This cap closes the front of an underwater vehicle's hull at 1.0 MPa, and all forward cables enter through it. Places are (across, up) from the hull's axis; depth counts inward from the sealing face.

- The hull's flange is 208 mm across, with a 165.5 mm bore, its own face O-ring, and twelve M5 × 35 bolts on a 194 mm circle, the first at 0°. A dowel hole lies at 45° on that circle. A 160 × 3 O-ring must also seal in the bore, between 3 and 7 mm deep.
- Six M10 connectors with 16 mm of thread, nuts inside: (±25, 52), (±56, -22), (±30, -52).
- A drawer connector's foot, 14 × 64 mm, stands at 10 mm depth, with M3 screws at (0, -10) and (0, -66).
- A 25 mm zinc disc outside at (0, 10), on an M5 screw in bare metal.
- Two frame bars stand 21 mm ahead of the sealing face and cross the cap's whole width, one from 21 to 39 mm above the axis, the other from 76 to 94 mm below it. They carry a thruster, and are held by screws at their ends.

It sticks after months at sea and must come off without prying. We need 12 a year.

The cap is turned from a 6061-T6 disc: a 10 mm rim and a spigot 165.35 mm across and 10 mm long. The spigot's groove has a 160.7 mm root, which squeezes the O-ring by 20%.

Two pockets leave an 8 mm floor, which the connectors' 16 mm threads pass with room for a nut. Even without a rib, and held only at its edge, this floor would see 1.24 × 1.0 × 77² / 8² = 115 MPa before the ports' local effect, under half of yield.

Between the pockets stands an upright rib, 14 mm wide, as wide as the drawer connector's foot. Metal is 20 mm thick there. The zinc's screw hole needs that, because it is drilled almost 14 mm deep and would pierce the floor elsewhere.

Two M5 threads between the bolt holes face plain flange. Two of the cap's own bolts, screwed in there, jack it off, but not while the frame bars are in place. The bars leave 21 - 10 = 11 mm ahead of the rim for 35 mm bolts; one jacking thread lies behind the upper bar, and three flange bolts behind the lower, the lowest of them by the edge of its 8.5 mm head, which reaches up to 97 - 8.5 / 2 = 92.75 mm below the axis. Both bars must be unscrewed and taken out with their thruster first; the hull can stay in the frame. The dowel is pressed into a 3.98 mm hole.

The model, in build123d:

```python
"""Front cap."""

import math
from build123d import *

CLEAR = {2: 2.4, 3: 3.4, 4: 4.5, 5: 5.5, 10: 10.2, 16: 16.5}
PITCH = {2: 0.4, 3: 0.5, 4: 0.7, 5: 0.8, 10: 1.5, 16: 2}
FLANGE_D = 208
CAP_T, BOLT_CIRCLE, BOLTS = 10, 194, 12
SPIGOT_D, SPIGOT_L, POCKET_D, CAP_FLOOR = 165.35, 10, 154, 8
BORE_RING_D, BORE_RING_Z, BORE_RING_W = 160.7, 3, 3.7  # groove for a 160 x 3 O-ring
DOWEL_HOLE_D = 3.98
DOWEL_ANGLE = 45
JACK_ANGLE = -15
POCKET_R = 8
FRONT_RIB_W = 14  # the front cap's upright rib carries the drawer plug
ANODE_THREAD = 10
FRONT_ANODE = (0, 10)
PORT_TOP, PORT_SIDE, PORT_LOW = (25, 52), (56, -22), (30, -52)  # each on both sides
PORTS = [(side * u, v) for u, v in (PORT_TOP, PORT_SIDE, PORT_LOW) for side in (-1, 1)]
DRAWER_V = -38
DRAWER_PLUG_HOLES = [(0, -28), (0, 28)]
DRAWER_THREAD = 7


def around(centre, offsets):
    return [(centre[0] + u, centre[1] + v) for u, v in offsets]


def circle_of(radius, count, start=0):
    return [(radius * math.cos(math.radians(start + 360 * k / count)), radius * math.sin(math.radians(start + 360 * k / count))) for k in range(count)]


BOLT_HOLES = circle_of(BOLT_CIRCLE / 2, BOLTS)
DOWEL, JACK_HOLES = circle_of(BOLT_CIRCLE / 2, 1, DOWEL_ANGLE)[0], circle_of(BOLT_CIRCLE / 2, 2, JACK_ANGLE)


def rounded(corners, plane=Plane.XY):
    """A polygon through (u, v), each corner rounded by its third number if it has one."""
    with BuildSketch(plane) as sketch:
        Polygon(*[corner[:2] for corner in corners], align=None)
        for u, v, radius in (corner for corner in corners if len(corner) == 3):
            fillet(sketch.vertices().sort_by_distance((u, v, 0))[0], radius)
    return sketch.sketch


def half_section(points):
    """Half the section of a round piece, as (diameter, z), ready to revolve about Z."""
    return rounded([(d / 2, *rest) for d, *rest in points], Plane.XZ)


def groove(root, outside, start, width):
    return half_section([(root, start), (outside + 1, start), (outside + 1, start + width), (root, start + width)])


def tapped_hole(d, thread):
    """A blind hole down from z = 0: the thread, and three pitches of tap drill with its point below it."""
    core, depth = d - PITCH[d], thread + 3 * PITCH[d]
    with BuildPart() as hole:
        revolve(half_section([(0, 0), (d, 0), (d, -thread), (core, -thread), (core, -depth), (0, -depth - 0.3 * core)]), Axis.Z)
    return hole.part


def facing(origin, way, up=None):
    """A place whose z points along way, and whose y points along up."""
    return Plane(origin, x_dir=Vector(up).cross(Vector(way)) if up else None, z_dir=way).location


def segment(diameter, chord, side, radius):
    """The part of a circle above (side 1) or below (side -1) a chord, with rounded corners."""
    with BuildSketch() as sketch:
        Circle(diameter / 2)
        with Locations((0, chord + side * diameter / 2)):
            Rectangle(2 * diameter, diameter, mode=Mode.INTERSECT)
        fillet([v for v in sketch.vertices() if abs(v.Y - chord) < 0.001], radius)
    return sketch.sketch


def beside(diameter, width, radius):
    """The two parts of a circle that an upright rib leaves."""
    return [segment(diameter, width / 2, 1, radius).rotate(Axis.Z, angle) for angle in (-90, 90)]


CAP_BACK = [(FLANGE_D - 2, -CAP_T), (FLANGE_D, 1 - CAP_T)]
CAP_FRONT = [(FLANGE_D, -1), (FLANGE_D - 2, 0), (SPIGOT_D, 0), (SPIGOT_D, SPIGOT_L - 1), (SPIGOT_D - 2, SPIGOT_L)]
CAP_POCKET = SPIGOT_L + CAP_T - CAP_FLOOR
FRONT_PORTS = {CLEAR[10]: PORTS}
FRONT_TAPS = (3, around((0, DRAWER_V), DRAWER_PLUG_HOLES), DRAWER_THREAD)


def front_pockets():
    return beside(POCKET_D, FRONT_RIB_W, POCKET_R)


pockets = front_pockets()
ports = FRONT_PORTS
taps = FRONT_TAPS
anode = FRONT_ANODE

size, rib_holes, depth = taps
with BuildPart() as cap:
    revolve(half_section([(0, -CAP_T), *CAP_BACK, *CAP_FRONT, (0, SPIGOT_L)]), Axis.Z)
    revolve(groove(BORE_RING_D, SPIGOT_D, BORE_RING_Z, BORE_RING_W), Axis.Z, mode=Mode.SUBTRACT)
    for pocket in pockets:
        extrude(Pos(0, 0, SPIGOT_L) * pocket, CAP_POCKET, dir=(0, 0, -1), mode=Mode.SUBTRACT)
    for d, places in {CLEAR[5]: BOLT_HOLES, 5: JACK_HOLES, DOWEL_HOLE_D: [DOWEL], **ports}.items():
        with Locations(*places):
            Hole(d / 2)
    with Locations(*[(u, v, SPIGOT_L) for u, v in rib_holes]):
        add(tapped_hole(size, depth), mode=Mode.SUBTRACT)
    with Locations(facing((*anode, -CAP_T), (0, 0, -1))):
        add(tapped_hole(5, ANODE_THREAD), mode=Mode.SUBTRACT)

result = cap.part
```
